Two powered stilts join when the rider pushes his feet together, and this piece on one unit's wall catches the other's plug; 5 a year, indoors. Measured from the wall's face on the joined plug's axis, x aft, y down and z outward, the plug is 22 across with a nose bevelled 1.5 over 3, ends at z 5, hangs 15 too low on a free upright slide before joining, and must also fit 40 further aft; joined, it carries 400 N downward, may roll 12 degrees about x, and is held by an M10 x 19 ball plunger that meets its groove at z 16. The wall offers M4 threads at x -29 and 69, y -2 and 39, and the other unit's slide comes as near as z 37.

The plug arrives 15 mm low, so each of the two nests lies behind a 40 degree ramp. At the mouth, z 30, the ramp's edge is 28.2 below the axis and the plug's underside is at 26, so on a level floor it lands on the ramp and is lifted. Upright cheeks 22.2 apart keep the units parallel. They flare by 3 mm, which with the plug's bevel catches it 4.6 mm off centre.

The nest is 23.7 high and holds only the last 2.5 mm of the plug's full diameter. Further out the way is open, so the units can roll 12 degrees.

I mill it from 6061-T6. The body is 30 thick, 7 short of the other unit's slide. A 6 mm flange carries the screws outside the body, where a key reaches them as long as the plungers are out. Once in, these stand 7.6 out of the body's ends and cover the two upper screws, so all four screws are tightened first. The plungers' threads run in from the two ends, one for each nest. The ramps are roughed in steps and finished in strokes.

The part in build123d (millimetres):

```python
"""Receiver. Two nests for the plug's nose, feet level to steer or staggered to run straight, each behind a ramp between cheeks; y points down"""

import math
from build123d import *

SIDES = (-1, 1)
CLEAR = {3: 3.4, 4: 4.5, 5: 5.5, 6: 6.6}  # ISO 273 medium
GUIDE_Z = 21
SLIDE_TRAVEL = 30
BUFFER_H = 20
SLIDER_H = 50
PLUG_D = 22
RECEIVER_STAGGER, RECEIVER_T, RECEIVER_RIM, RECEIVER_OVER, RECEIVER_UNDER, RECEIVER_R = 40, 30, 23, 17, 33, 6
RECEIVER_FLANGE, RECEIVER_END, RECEIVER_FOOT, RECEIVER_SCREW, RECEIVER_SCREW_Z = 6, 35, 45, 29, (83, 42)
RECEIVER_LIFT, RAMP_ANGLE = SLIDE_TRAVEL / 2, 40  # a ramp lifts the plug to mid travel; 12 degrees of pitch take 8.5 of the 15 each way
NEST_FLOOR = 3
NEST_TOP = 10.5
NEST_PLAY = 1.5
CHEEK_PLAY, FUNNEL, FUNNEL_ANGLE = 0.2, 3, 30  # two upright cheeks keep the units parallel, and catch the plug 4.6 off centre
PLUNGER_Z = 16
PLUNGER_D = 10
PLUNGER_BACK = 0.6
PLUG_Z = GUIDE_Z + BUFFER_H + SLIDER_H / 2


def at(point, way, x_dir=None):
    """A place whose z points the given way: out of the work, for a screw."""
    return Location(Plane(origin=point, x_dir=x_dir, z_dir=way))


RECEIVER_Z = PLUG_Z + RECEIVER_LIFT
RECEIVER_HOLES = [(x, RECEIVER_Z - z) for x in (-RECEIVER_SCREW, RECEIVER_STAGGER + RECEIVER_SCREW) for z in RECEIVER_SCREW_Z]
NESTS = (0, RECEIVER_STAGGER)
PLUNGERS = [at((x + s * (PLUG_D / 2 + PLUNGER_BACK), 0, PLUNGER_Z), (-s, 0, 0)) for x, s in zip(NESTS, SIDES)]


def holes(places, d, depth, start=0):
    """Plain holes that begin start below each place."""
    with Locations(*[place * Pos(0, 0, -start - depth / 2) for place in places]):
        Cylinder(d / 2, depth, mode=Mode.SUBTRACT)


NEST_W, FUNNEL_Z = PLUG_D + CHEEK_PLAY, RECEIVER_T - FUNNEL / math.tan(math.radians(FUNNEL_ANGLE))
RAMP = [(z, NEST_W / 2 + flare, (NEST_W + NEST_PLAY) / 2 + (z - NEST_TOP) * math.tan(math.radians(RAMP_ANGLE)))  # height, half width and lowest point of the way in
        for z, flare in ((NEST_TOP, 0), (FUNNEL_Z, 0), (RECEIVER_T, FUNNEL))]

with BuildPart() as receiver:
    for end, under, thickness in ((RECEIVER_END, RECEIVER_FOOT, RECEIVER_FLANGE), (RECEIVER_RIM, RECEIVER_UNDER, RECEIVER_T)):
        with BuildSketch():
            with Locations((RECEIVER_STAGGER / 2, -RECEIVER_OVER)):
                RectangleRounded(RECEIVER_STAGGER + 2 * end, RECEIVER_OVER + under, RECEIVER_R, align=(Align.CENTER, Align.MIN))
        extrude(amount=thickness)
    for x in NESTS:
        with BuildSketch(Plane.XY.offset(NEST_FLOOR)):
            with Locations((x, 0)):
                SlotCenterToCenter(NEST_PLAY, NEST_W, rotation=90)
        extrude(amount=NEST_TOP - NEST_FLOOR, mode=Mode.SUBTRACT)
        for z, half, lowest in RAMP:
            with BuildSketch(Plane.XY.offset(z)):
                SlotCenterPoint((x, -RECEIVER_OVER), (x, lowest - half), 2 * half)
        loft(ruled=True, mode=Mode.SUBTRACT)
    holes([Pos(x, y, RECEIVER_FLANGE) for x, y in RECEIVER_HOLES], CLEAR[4], RECEIVER_FLANGE)
    holes(PLUNGERS, PLUNGER_D, RECEIVER_RIM, -PLUG_D / 2 - PLUNGER_BACK)

result = receiver.part
```
